- One of two equal parts that hold a caster wheel, one on each side.
- Datum: floor level below the wheel's centre.
- Above the wheel is a 5 mm upright plate in the wheel's mid-plane. Two 3/8 in carriage bolts pass through it and both forks, 184 mm up and 38 mm either side of the centre.
- The wheel is 152.4 mm in diameter and 50.8 mm wide. Its hub sleeve is 56 mm long and is clamped between the forks by a 1/2 in axle bolt, 76.2 mm up.
- Each fork carries 1.45 kN upward, half of the wheel's load.
- The wheel rolls on concrete among loose grain.
- Four per machine, 1,600 a year.

The fork has to step from the upright plate out to the hub's end, 28 mm from the mid-plane. Two opposite 90 degree bends do this in one piece of 5 mm S235, laser cut and powder coated.

The offset from neck to leg is 25.5 mm, so 1.45 kN bends the step with 37 Nm. At the full 108 mm width that is about 82 MPa, and mild steel is enough. The width also gives the two bolts their spread.

The underside of the step is 157 mm up, 4.6 mm above the tyre. Below it the leg tapers toward the axle, where less width is needed. The axle hole is 13.5 mm, so a 1/2 in bolt still passes after coating. The upper holes are square, for the carriage bolts.

The part in FreeCAD (millimetres):

```python
"""Fork."""

import FreeCAD as App
import Part
from FreeCAD import Vector

PLATE = 5
PLAY = 0.8  # round a bolt
UNC = {"5/16": (7.94, 18, 12.7, 7.2, 18, 4.2), "3/8": (9.53, 16, 14.3, 8.8, 21, 4.8), "1/2": (12.7, 13, 19, 11.4, 27, 6.4),
       "5/8": (15.88, 11, 23.8, 13.9, 33, 8), "3/4": (19.05, 10, 28.6, 16.3, 40, 9.5)}
WHEEL_D = 152.4
HUB_W = 56
FORK_W = 108
FORK_STEP = 157
FORK_TOP = 200

FORK_BOLTS = [(x, FORK_TOP - 16) for x in (-38, 38)]

half, knee, neck = FORK_W / 2, FORK_STEP + 2 * PLATE, PLATE / 2
leg = FORK_STEP - PLATE  # where the leg leaves its bend
axle = WHEEL_D / 2
tip = axle - 26
low, high = neck + 2 * PLATE, HUB_W / 2 - PLATE  # the bends' axes


def line(start, end):
    return Part.LineSegment(Vector(-half, *start), Vector(-half, *end)).toShape()


def bend(start, end, axis):
    """A quarter turn round an axis."""
    a, b, c = (Vector(-half, *p) for p in (start, end, axis))
    out = (a - c) + (b - c)
    out.normalize()
    return Part.Arc(a, c + out * (a - c).Length, b).toShape()


# The bent plate, seen from the side
profile = Part.Wire([
    line((FORK_TOP, neck), (knee, neck)),
    bend((knee, neck), (FORK_STEP, low), (knee, low)),
    line((FORK_STEP, low), (FORK_STEP, high)),
    bend((FORK_STEP, high), (leg, HUB_W / 2), (leg, high)),
    line((leg, HUB_W / 2), (tip, HUB_W / 2)),
    line((tip, HUB_W / 2), (tip, HUB_W / 2 + PLATE)),
    line((tip, HUB_W / 2 + PLATE), (leg, HUB_W / 2 + PLATE)),
    bend((leg, HUB_W / 2 + PLATE), (FORK_STEP + PLATE, high), (leg, high)),
    line((FORK_STEP + PLATE, high), (FORK_STEP + PLATE, low)),
    bend((FORK_STEP + PLATE, low), (knee, neck + PLATE), (knee, low)),
    line((knee, neck + PLATE), (FORK_TOP, neck + PLATE)),
    line((FORK_TOP, neck + PLATE), (FORK_TOP, neck)),
])
bent = Part.Face(profile).extrude(Vector(FORK_W, 0, 0))

# Its outline from the front, with the axle's hole and square holes for carriage bolts
corners = [(-half, FORK_TOP), (-half, leg - 12), (-18, tip), (18, tip), (half, leg - 12), (half, FORK_TOP)]
points = [Vector(x, y, 0) for x, y in corners]
outline = Part.Face(Part.makePolygon(points + points[:1])).extrude(Vector(0, 0, HUB_W))


def upright(shape, y):
    """The edges along Z at a given y."""
    return [e for e in shape.Edges
            if abs(e.CenterOfMass.z - HUB_W / 2) < 0.01 and abs(e.CenterOfMass.y - y) < 0.01]


outline = outline.makeFillet(10, upright(outline, FORK_TOP))
outline = outline.makeFillet(24, upright(outline, tip))

square = UNC["3/8"][0] + PLAY
holes = [Part.makeCylinder((UNC["1/2"][0] + PLAY) / 2, HUB_W, Vector(0, axle, 0))]
for x, y in FORK_BOLTS:
    holes.append(Part.makeBox(square, square, HUB_W, Vector(x - square / 2, y - square / 2, 0)))
outline = outline.cut(holes)

result = bent.common(outline)
Part.show(result)
```
